One post stands in each corner of the press's cabinet. It holds the wall panels together and props the deck's corner. We need 160 a year, all alike.

Measure from the top of the base's hole:
- **Foot:** a machined pad, 18 mm thick, with one 11 mm hole, open from below.
- **Side wall:** a side panel over the end panel's fold, 3 mm in all. The fold's inner face is 12.7 mm from the axis. Both sheets have 7 mm holes at heights of 42, 332, 622 and 912 mm.
- **End wall:** its inner face is 16.2 mm from the axis, and its bend has an inner radius of 1.5 mm.
- **Top:** the end panel's upper fold has its underside at 956.5 mm, and the deck's edge stands on it.

Two gas struts push down near each deck corner with 150 N each. Dry room, some powder.

The load is small: even if one post took both struts, 300 N on 25.4 × 25.4 mm is 0.5 MPa. What the post needs is thread for the screws and a straight face for the panels. Square S235 bar gives both when it is just sawn, drilled and tapped. Zinc plating keeps off rust.

- **Section:** 25.4 mm square puts one face against the side fold, 12.7 mm from the axis. The next face stays 3.5 mm off the end panel, so it clears the bend.
- **Length:** 956.5 mm fills the height from pad to upper fold, so the deck's edge is propped.
- **Panel threads:** four M6 holes go right through. The same post can therefore be screwed from the left or the right, and serves every corner.
- **Foot thread:** one M10 hole, 24 mm deep, takes a screw from under the base. It ends 15 mm below the lowest cross hole.

The model, in build123d:

```python
"""Corner post."""

from build123d import *

ADD = Mode.ADD
CUT = Mode.SUBTRACT
RIGHT = (1, 0, 0)
HERE = [Location()]


def facing(point, way, across=None):
    """A place whose z points that way."""
    return Plane(origin=point, x_dir=across, z_dir=way).location


SHEET = 1.52
CABINET_Z = 1006
POST, POST_Z = 25.4, 48
PANEL_SCREW_Z = (90, 380, 670, 960)


def block(x0, x1, y0, y1, z0, z1, mode=ADD):
    with Locations(((x0 + x1) / 2, (y0 + y1) / 2, (z0 + z1) / 2)):
        Box(abs(x1 - x0), abs(y1 - y0), abs(z1 - z0), mode=mode)


def boss(d, z0, z1, at=HERE, mode=ADD):
    """A cylinder from z0 to z1 at each point or place."""
    with Locations(*at), Locations((0, 0, (z0 + z1) / 2)):
        Cylinder(d / 2, abs(z1 - z0), mode=mode)


def bore(d, z0, z1, at=HERE):
    boss(d, z0, z1, at, CUT)


def cross_hole(d, z, reach=60):
    bore(d, -reach, reach, [facing((0, 0, z), RIGHT)])


with BuildPart() as p:
    block(-POST / 2, POST / 2, -POST / 2, POST / 2, 0, CABINET_Z - SHEET - POST_Z)
    bore(10, 0, 24)
    for z in PANEL_SCREW_Z:
        cross_hole(6, z - POST_Z)

result = p.part
```
